A small aircraft steers with a flap set into its fin. Datum: x aft from the wing's leading edge, z up from the belly, y 0 in the fin's middle.

- Recess in the fin: z 83.4 to 187.6. The fin's hinge wall stands 4.2 mm ahead of the hinge line.
- Hinge line: x 802.5 at z 84, leaning 4° aft going up.
- Fin thickness at the hinge line: 7.4 mm at the bottom, 6.3 at the top. Trailing edge: x 849 at the bottom, 855 at the top, 0.9 thick.
- Drive from below: a 3 mm shaft on the hinge line, ending 18 mm above z 84, with a flat 1 mm from its axis that faces aft.
- Top bearing: a fixed 1.5 mm pin that reaches 9 mm down into the flap.
- Movement ±25°; moment 0.03 N m.
- Each gram here needs four to five more in the aircraft's nose to balance it.
- Three a year.

At the tail every gram must be balanced by more in the nose, so the flap is a hollow shell with 0.8 mm walls. PA12 powder printing forms it with shaft seat and top bearing inside, and its open ends let the powder out.

The shaft drives through its flat: a D-shaped seat, 18.5 mm deep, takes the 0.03 N m by shape, and glue only keeps it in place. Around the seat the foot is solid for 19.5 mm, which leaves about 2 mm of nylon on either side of the shaft.

At the top a 1.7 mm bore turns on the fixed pin, in a solid end about 10 mm deep. The front is round about the hinge line. With a radius of 3.7 mm at the bottom it clears the fin's wall by 0.5 mm at every angle. The flap runs from z 84 to 187, 0.6 mm short of the recess at each end.

The model, in CadQuery:

```python
"""Rudder."""

import math
import cadquery as cq

BOND = 0.1  # glue line
PRINT_WALL = 0.8
RUN = 0.2  # play of a pin in a printed or laser-cut hole
LEAD_IN = 0.4
TAIL_THICK = 0.08
TAIL_EDGE = 0.45
FIN_Z = (29, 222)
FIN_ROOT, FIN_TIP = (722, 846), (789, 857)
RUDDER_Z, RUDDER_X, RUDDER_LEAN = (84, 187), 802.5, 4
SHAFT_D = 3
SHAFT_FLAT = 1
SHAFT_IN = 18


def block(x, y, z):
    """A box between pairs of limits."""
    return cq.Workplane("XY").box(x[1] - x[0], y[1] - y[0], z[1] - z[0], centered=False).translate((x[0], y[0], z[0]))


def about(middle, size):
    return middle - size / 2, middle + size / 2


def between(a, b, t):
    return a + (b - a) * t


def foil(s, nose, chord, thick, edge, inset=0):
    """A point (x, height) on an aerofoil; s runs from -1 (trailing edge, below) over 0 (nose) to 1 (trailing edge, above)."""

    def outside(s):
        u, x = abs(s), s * s
        half = 5 * thick * chord * (0.2969 * u - 0.126 * x - 0.3516 * x**2 + 0.2843 * x**3 - 0.1036 * x**4) + edge * x  # NACA thickness
        return cq.Vector(nose + chord * x, half if s > 0 else -half, 0)

    way = (outside(s + 1e-4) - outside(s - 1e-4)).normalized()
    point = outside(s) + cq.Vector(way.y, -way.x, 0) * inset
    return point.x, point.y


def fin(z, s, inset=0):
    nose, end = (between(a, b, (z - FIN_Z[0]) / (FIN_Z[1] - FIN_Z[0])) for a, b in zip(FIN_ROOT, FIN_TIP))
    x, y = foil(s, nose, end - nose, TAIL_THICK, TAIL_EDGE, inset)
    return cq.Vector(x, y, z)


def s_at(surface, station, x):
    nose, end = surface(station, 0).x, surface(station, 1).x
    return math.sqrt((x - nose) / (end - nose))


def contour(surface, station, s0, s1, inset=0, steps=5):
    points = [surface(station, between(s0, s1, k / steps), inset) for k in range(steps + 1)]
    return cq.Edge.makeSpline(points, parameters=[float(k) for k in range(steps + 1)])


def hinge_point(surface, station, x):
    """The middle of the section at x, and half its thickness there."""
    s = s_at(surface, station, x)
    above, below = surface(station, s), surface(station, -s)
    return (above + below) * 0.5, (above - below).Length / 2


def flap_body(surface, stations, hinge_x, inset=0, end=1):
    """A control surface, with a round nose about its hinge line."""
    sections = []
    for station in stations:
        s, (middle, radius) = s_at(surface, station, hinge_x(station)), hinge_point(surface, station, hinge_x(station))
        above, below = contour(surface, station, s, end, inset), contour(surface, station, -end, -s, inset)
        nose = cq.Edge.makeThreePointArc(below.endPoint(), middle - cq.Vector(radius - inset, 0, 0), above.startPoint())
        tail = cq.Edge.makeLine(above.endPoint(), below.startPoint())
        sections.append(cq.Wire.assembleEdges([nose, above, tail, below]))
    return cq.Workplane(obj=cq.Solid.makeLoft(sections, True))


def hollow_flap(surface, stations, hinge_x, end, solid):
    """Open at both ends; solid lists the blocks that stay full round the shaft and the top pin."""
    room = flap_body(surface, (stations[0] - 1, stations[1] + 1), hinge_x, PRINT_WALL, end)
    for limits in solid:
        room = room.cut(block(*limits))
    return flap_body(surface, stations, hinge_x).cut(room)


def rudder_hinge_x(z):
    return RUDDER_X + (z - RUDDER_Z[0]) * math.tan(math.radians(RUDDER_LEAN))


RUDDER_UP = cq.Vector(math.sin(math.radians(RUDDER_LEAN)), 0, math.cos(math.radians(RUDDER_LEAN)))
RUDDER_AFT = cq.Vector(RUDDER_UP.z, 0, -RUDDER_UP.x)
TAIL_PIN_D, TAIL_PIN_IN = 1.5, 9


def shaft_seat(plane, depth):
    """The D-shaped hole in which a control surface is glued on its shaft; plane: z along the hinge, x the way of the flat."""
    seat = (
        cq.Workplane("XY", origin=(0, 0, -1))
        .circle((SHAFT_D + BOND) / 2)
        .extrude(depth + 1)
        .cut(block((SHAFT_FLAT + BOND / 2, SHAFT_D), about(0, 2 * SHAFT_D), (-2, depth + 1)))
        .union(cq.Workplane(obj=cq.Solid.makeCone(SHAFT_D / 2 + LEAD_IN, SHAFT_FLAT, 1)))
    )
    return cq.Workplane(obj=seat.val().moved(cq.Location(plane)))


foot, top = (cq.Vector(rudder_hinge_x(z), 0, z) for z in RUDDER_Z)
solid = [((790, foot.x + 3.6), (-6, 6), about(RUDDER_Z[0], 2 * SHAFT_IN + 3)), ((790, top.x + 1.8), (-6, 6), about(RUDDER_Z[1], 2 * TAIL_PIN_IN + 3))]
pin_hole = cq.Solid.makeCylinder((TAIL_PIN_D + RUN) / 2, TAIL_PIN_IN + 1.5, top + RUDDER_UP, RUDDER_UP * -1)

result = (
    hollow_flap(fin, RUDDER_Z, rudder_hinge_x, 0.95, solid)
    .cut(shaft_seat(cq.Plane(foot, RUDDER_AFT, RUDDER_UP), SHAFT_IN + 0.5))
    .cut(cq.Workplane(obj=pin_hole))
)
```
